Please design the stator iron for the motor of a 30,000 rpm vacuum pump. The motor gives 0.2 Nm.

The datum is the shaft's axis. The shaft measures 59.7 mm there, and a two-pole magnet inside it gives about 0.35 T at the stator's bore. It can move 0.15 mm sideways before bearings stop it, and must never touch the iron. The magnet is 32 mm long.

The three-phase winding is inserted from inside, as loose strands of 0.4 mm wire. Outside, the core is held by shrinking alone in an aluminium column with a 98 mm bore, which is heated to 140 °C for fitting. The grip must last to 90 °C.

Thin leads from parts above have to pass down through the core near the column wall, at four places 90° apart, each with 4 mm of room. It works in vacuum with a little nitrogen. We build 400 pumps a year.

Two poles at 30,000 rpm mean 500 Hz in the iron, so the core is bonded from laser-cut 0.2 mm sheet to limit eddy currents. It is 32 mm high, like the magnet.

The bore is 62 mm. That leaves 1.15 mm round the shaft, far more than its 0.15 mm of travel. Twelve slots give each phase four. The teeth are 6 mm wide and see about 0.35 × 16.2 / 6 = 0.95 T. Slot mouths of 2.5 mm let the strands in.

The leads pass through four 4 mm holes at 43.5 mm radius, each behind a tooth. The ring behind the slots is 9 mm thick, but the holes leave only 5 mm of it, so the iron saturates there for part of each turn. That loss must be measured.

The seat is ground to 98.09 mm. The column grows 0.28 mm when heated, and the 0.09 mm of grip lasts to about 95 °C.

The model, in build123d:

```python
"""Motor core."""

from math import cos, radians, sin
from build123d import *

def polar(r, angle):
    return r * cos(radians(angle)), r * sin(radians(angle))


def circle_of(r, count, start=0):
    return [polar(r, start + 360 * k / count) for k in range(count)]


LEAD_HOLE = 4
COLUMN_BORE_R = 49
MOTOR_H = 32
CORE_R = COLUMN_BORE_R + 0.045
SLOTS = 12
TOOTH_W = 6
MOTOR_BORE_R = 31
SLOT_R = (32, 40)
SLOT_MOUTH = 2.5
LEAD_R = 43.5
MOTOR_LEADS = circle_of(LEAD_R, 4, 0)  # holes for the leads from above, each behind a tooth; the core is turned in the column so that they stand under the leads


def motor_slots():
    with BuildSketch() as slots:
        Circle(SLOT_R[1])
        Circle(SLOT_R[0], mode=Mode.SUBTRACT)
        with PolarLocations(sum(SLOT_R) / 2, SLOTS):
            Rectangle(SLOT_R[1] - SLOT_R[0] + 4, TOOTH_W, mode=Mode.SUBTRACT)
    return slots.sketch


stock = 0

with BuildPart() as core:
    with BuildSketch():
        Circle(CORE_R + stock)
        Circle(MOTOR_BORE_R, mode=Mode.SUBTRACT)
        add(motor_slots(), mode=Mode.SUBTRACT)
        with PolarLocations(SLOT_R[0], SLOTS, 180 / SLOTS):
            Rectangle(4, SLOT_MOUTH, mode=Mode.SUBTRACT)
        with Locations(*MOTOR_LEADS):
            Circle(LEAD_HOLE / 2, mode=Mode.SUBTRACT)
    extrude(amount=MOTOR_H)

result = core.part
```
